Children fill a toy car's water tank through a neck that passes up through the body. Whatever they spill must stay outside the body. This seal closes the gap between the two.

- Datum: the neck's axis, on the tank's flat top.
- The neck is Ø7.4 mm at its foot.
- The nearest edge of the tank's top is 7.4 mm from the axis.
- Above the seal the body ends in a flat ring, from Ø8.45 to Ø11 mm, 2 mm over the tank's top.
- The seal goes on by hand before the body is lowered, and must stay put meanwhile.
- The body's screws are small, so it should take little force to close.

Little closing force and a gap that varies with two mouldings call for something soft: closed-cell foam, which also doesn't soak up water.

The ring is 3 mm thick and is squeezed to 2 mm. That third of its height takes up the tolerances without pushing the body up. Its 7.1 mm bore is 0.3 mm smaller than the neck, so it grips and stays in place until the body comes down.

The outside is 13.6 mm. It reaches 1.3 mm beyond the body's ring all round, so a body that sits slightly off centre still lands on foam, and it stays 0.6 mm inside the tank's edge.

A flat ring needs no mould. It is cut from strip with a steel-rule die.

The model, in OpenSCAD:

```openscad
// Filler seal.

$fn = 96;

FILLER_SEAL_D = 13.6;
FILLER_SEAL_BORE = 7.1;
FILLER_SEAL_T = 3;
eps = 0.01;

difference() {
    cylinder(d = FILLER_SEAL_D, h = FILLER_SEAL_T);
    translate([0, 0, -eps])
        cylinder(d = FILLER_SEAL_BORE, h = FILLER_SEAL_T + 2 * eps);
}
```
